Beneath a drone's frame, a sloping landing-gear tube ends in this piece, which makes that joint removable. Two M6 screws come down through the frame 98 mm apart and reach 7.4 mm below its flat underside; midway between them a 6 mm pin stands 2 mm out of that underside. The aluminium tube is welded on from below, also midway, with a footprint of 50 by 25 mm, and at 30° to the level it pushes with 2.1 kN or pulls with 0.8 kN. The year's need is 320.

The push presses the piece flat on the frame and hardly bends it. The pull decides: 0.8 kN at 30° draws down with 0.4 kN midway between two screws 98 mm apart, 10 N m. A plate 32 mm wide and 8 mm thick sees about 35 MPa, moderate enough beside a weld.

The 8 mm also give the screws their thread. Both M6 holes are tapped right through, so no nut is needed under the frame, and the 7.4 mm of screw doesn't stand out below.

It is laser-cut from 6061 plate, 122 mm long, with 12 mm beyond each screw and 10 mm corners. The 32 mm width leaves 3.5 mm beside the tube for the weld. A blind hole in the upper face, 7 mm wide and 3 mm deep, clears the pin, so the plate seats flat. Paint follows welding; threads are masked.

The model, in CadQuery:

```python
"""Gear pad. Its upper face, z = 8, lies against the frame's underside; the tube is welded on at z = 0."""

import cadquery as cq

BEAM_PINS_X = (349, 440)
PIN_PROUD, PIN_ROOM_D = 2, 7  # how far the pin stands out of the frame, and the width of the hole that clears it
PAD_BOLTS_X = (300, 398)
PAD_T = 8
PAD_W = 32
PAD_END = 12
BOTH = (1, -1)

PAD_SPAN = PAD_BOLTS_X[1] - PAD_BOLTS_X[0]

pad = (
    cq.Workplane("XY")
    .box(PAD_SPAN + 2 * PAD_END, PAD_W, PAD_T, centered=(True, True, False))
    .edges("|Z")
    .fillet(10)
    # M6, tapped right through
    .faces(">Z")
    .workplane(origin=(0, 0, PAD_T))
    .pushPoints([(s * PAD_SPAN / 2, 0) for s in BOTH])
    .hole(6)
    # room for the beam's pin
    .faces(">Z")
    .workplane(origin=(0, 0, PAD_T))
    .pushPoints([(BEAM_PINS_X[0] - sum(PAD_BOLTS_X) / 2, 0)])
    .hole(PIN_ROOM_D, PIN_PROUD + 1)
)

result = pad
```
